This part joins a drone motor's magnet ring to its shaft and carries the propeller, outdoors and in rain. Take the propeller's seat as datum. The shaft is 12.04 mm where it is pressed in, with a 15 mm head that rests on the seat; the upper bearing's inner ring, 15.8 mm across, lies 7 mm below. The ring is 88 mm outside and 85.6 mm inside, and its top edge is 2.8 mm below. The windings, between radii 29 and 39 mm, reach to 5.5 mm below and need cooling air. Four M3 screws at (±5.75, ±10) hold the propeller's hub, which reaches out to a radius of 33 mm. Torque peaks at 5.5 N·m; 240 a year.

The press fit keeps the bore in constant tension, and in the wet 7075 can crack under that, so I take 6061. The piece is round and is turned first; windows and threads are then milled.

A 12 mm bore, 7 mm long, grips the shaft, and its nose rests on the bearing's inner ring alone. The seat is a 36 mm disc standing 1 mm proud, so the propeller's hub touches the bell nowhere else. The M3 threads keep 4 mm of metal toward the bore.

The web is 3.8 mm thick and clears the windings by 0.7 mm. Six windows between 7 mm spokes let air through. A spigot 2 mm long and 85.54 mm across centres the ring with a thin glue line. Past its lead-in, 1.6 mm of that length holds glue, and peak torque shears it at 129 N over 430 mm², or 0.30 MPa.

The part in CadQuery (millimetres):

```python
"""Motor bell. Heights count up from the motor's foot, so the propeller's seat lies at z = 34."""

import cadquery as cq

LEAD_IN = 0.4
BASE_H = 27
WINDOW_R = 3.5
BEARING_BORE = 12
RING_D = 88
RING_BORE = 85.6
BELL_NOSE_Z, BELL_BOSS_Z, BELL_WEB_Z, BELL_RIM_Z, BELL_TOP_Z, BELL_SEAT_Z = BASE_H, 28, 29.2, 31.2, 33, 34
BELL_NOSE_D, BELL_BOSS_D, BELL_WINDOW, BELL_SPOKE, BELL_SPOKES, BELL_CHAMFER = 15.6, 32, (38, 79), 7, 6, 1
GLUE_LINE = 0.06
HUB_SCREWS = [(x, y) for x in (-5.75, 5.75) for y in (-10, 10)]


def revolved(outline):
    """A turned piece from its half section, in radius and height."""
    return cq.Workplane("XZ").polyline(outline).close().revolve(360, (0, 0), (0, 1))


def windows(inner_d, outer_d, spoke_w, spoke_angles):
    sketch = cq.Sketch().circle(outer_d / 2).circle(inner_d / 2, mode="s")
    for angle in spoke_angles:
        sketch = sketch.rect(2 * outer_d, spoke_w, angle=angle, mode="s")
    return sketch.reset().vertices().fillet(WINDOW_R).reset()


def bell_windows():
    return windows(*BELL_WINDOW, BELL_SPOKE, [360 * k / BELL_SPOKES for k in range(BELL_SPOKES // 2)])


BELL_SPIGOT_D = RING_BORE - GLUE_LINE
BELL_UNDERSIDE = [(BELL_NOSE_D / 2, BELL_NOSE_Z), (BELL_NOSE_D / 2, BELL_BOSS_Z), (BELL_BOSS_D / 2, BELL_BOSS_Z), (BELL_BOSS_D / 2, BELL_WEB_Z),
                  (BELL_SPIGOT_D / 2 - LEAD_IN, BELL_WEB_Z), (BELL_SPIGOT_D / 2, BELL_WEB_Z + LEAD_IN), (BELL_SPIGOT_D / 2, BELL_RIM_Z), (RING_D / 2, BELL_RIM_Z)]
BELL_TOPSIDE = [(BELL_WINDOW[0] / 2 - 1, BELL_SEAT_Z), (BELL_WINDOW[0] / 2 - 1, BELL_TOP_Z), (RING_D / 2 - BELL_CHAMFER, BELL_TOP_Z), (RING_D / 2, BELL_TOP_Z - BELL_CHAMFER)]
BELL_BORE = [(BEARING_BORE / 2 + LEAD_IN, BELL_SEAT_Z), (BEARING_BORE / 2, BELL_SEAT_Z - LEAD_IN), (BEARING_BORE / 2, BELL_NOSE_Z)]

bell = (
    revolved(BELL_UNDERSIDE + BELL_TOPSIDE[::-1] + BELL_BORE)
    .cut(cq.Workplane("XY").placeSketch(bell_windows()).extrude(BELL_SEAT_Z))
    .faces(">Z")
    .workplane(origin=(0, 0, BELL_SEAT_Z))
    .pushPoints(HUB_SCREWS)
    .hole(3)
)

result = bell
```
